- Holds a dispenser's outlet tube in the arm's spout and carries the thread for its closing cap.
- Heights are from the underside of the spout's roof, on the tube's axis. The roof is 2 mm thick. Below it the spout is a 10.4 mm bore, 7 mm deep.
- The roof has an opening 6.8 mm wide. It ends in a half circle round the axis at the front and is open toward the pump. A slot of 3.3 x 9.3 mm crosses it. Above the roof the arm's wall stands 3.2 mm from the axis, at the front and sides, with an upright slot 4.1 mm wide through it at the front.
- The part goes in from below and must stay without glue.
- The tube is FEP, 3 mm outside, and passes straight through. It must not slip.
- The cap has a 7 x 1 mm internal thread, unscrews in four turns, and lands 1.5 mm below the roof. Its torque is 60 N mm.
- Strong acid and ammonia may run over it, so no metal or rubber.
- 15 to 40 °C; 3,000 a year.

Acid can wet this part, and it also needs a firm thread and a snap. ETFE resists the acid, is stiffer than FEP or PFA and can be injection moulded, so one piece does it all.

A 10.2 mm flange centres the nozzle in the spout and rests under the roof. It is 1.5 mm thick, so its lower face is where the cap lands. Above it a key of 3 x 9 mm fills the cross slot. The cap's 60 N mm then makes about 60 / 9 = 7 N at each end of the key.

A nib covering 60° snaps over the front of the roof, where it catches by 0.5 mm. It is 3.9 mm wide, so it fits the 4.1 mm slot in the arm's wall. It has 0.2 mm of play above the roof, so it can close fully. A slide forms its underside.

The bore is 2.8 mm, with a 2.7 mm ring that bites the 3 mm tube. Its top opens to 3.6 mm to lead the tube in. Below the flange are 4 mm of 7 x 1 mm thread, for the four turns.

The part in build123d (millimetres):

```python
"""Nozzle. z = 0 is the flange's lower face, 1.5 mm below the underside of the spout's roof; the front is at -x."""

from build123d import *

WALL = 2
BARB = 0.4
CAP_THREAD = (7, 1)
THIN_TUBE = (3, 2)
TUBE_GRIP, RING_GRIP, LEAD_IN = 0.2, 0.3, 0.4  # a plain socket, or a ring, deforms its tube by so much
SPOUT_BORE = 10.4
SPOUT_SLIT = 6.8
CAP_TRAVEL = 4
NOZZLE_H, NOZZLE_NECK, NOZZLE_KEY, NIB_H, NIB_ARC = 3.5, 6, (3, 9), 1.7, 60
CUT = Mode.SUBTRACT


def turned(profile, mode=Mode.ADD, plane=Plane.XZ, arc=360):
    """Revolves (r, z) points about the plane's upright; (r, z, R) rounds a corner, (r, z, rm, zm) ends an arc."""
    with BuildSketch(plane) as section:
        with BuildLine():
            for a, b in zip(profile, [*profile[1:], profile[0]]):
                ThreePointArc(a[:2], b[2:], b[:2]) if len(b) == 4 else Line(a[:2], b[:2])
        make_face()
        for r, z, radius in (p for p in profile if len(p) == 3):
            fillet(section.vertices().sort_by_distance((r, z))[0], radius)
    return revolve(section.sketch, Axis(plane.origin, plane.y_dir), arc, mode=mode)


r, thread, neck, bore = SPOUT_BORE / 2 - 0.1, CAP_THREAD[0] / 2, NOZZLE_NECK / 2, (THIN_TUBE[0] - TUBE_GRIP) / 2
flange, catch, top, nib = NOZZLE_H - WALL, NOZZLE_H + 0.2, NOZZLE_H + NIB_H, SPOUT_SLIT / 2 + BARB + 0.1
with BuildPart() as piece:  # carries the cap's thread; a ring in its bore bites the tube
    turned([(bore, -CAP_TRAVEL), (thread - 0.5, -CAP_TRAVEL), (thread, 0.5 - CAP_TRAVEL), (thread, 0), (r, 0), (r, flange), (neck, flange), (neck - 0.1, top),
            (bore + LEAD_IN, top), (bore, NOZZLE_H), (bore, 0.5), ((THIN_TUBE[0] - RING_GRIP) / 2, 0), (bore, -0.5)])
    with BuildSketch(Plane.XY.offset(flange)):  # keys in the spout's roof
        Rectangle(*NOZZLE_KEY)
        Circle(neck - 0.5, mode=CUT)
    extrude(amount=WALL - 0.2)
    turned([(neck - 0.5, catch), (nib, catch), (nib, catch + 0.4), (neck + 0.1, top), (neck - 0.5, top)],  # the nib snaps over the roof
           plane=Plane.XZ.rotated((0, 0, 180 - NIB_ARC / 2)), arc=NIB_ARC)

result = piece.part
```
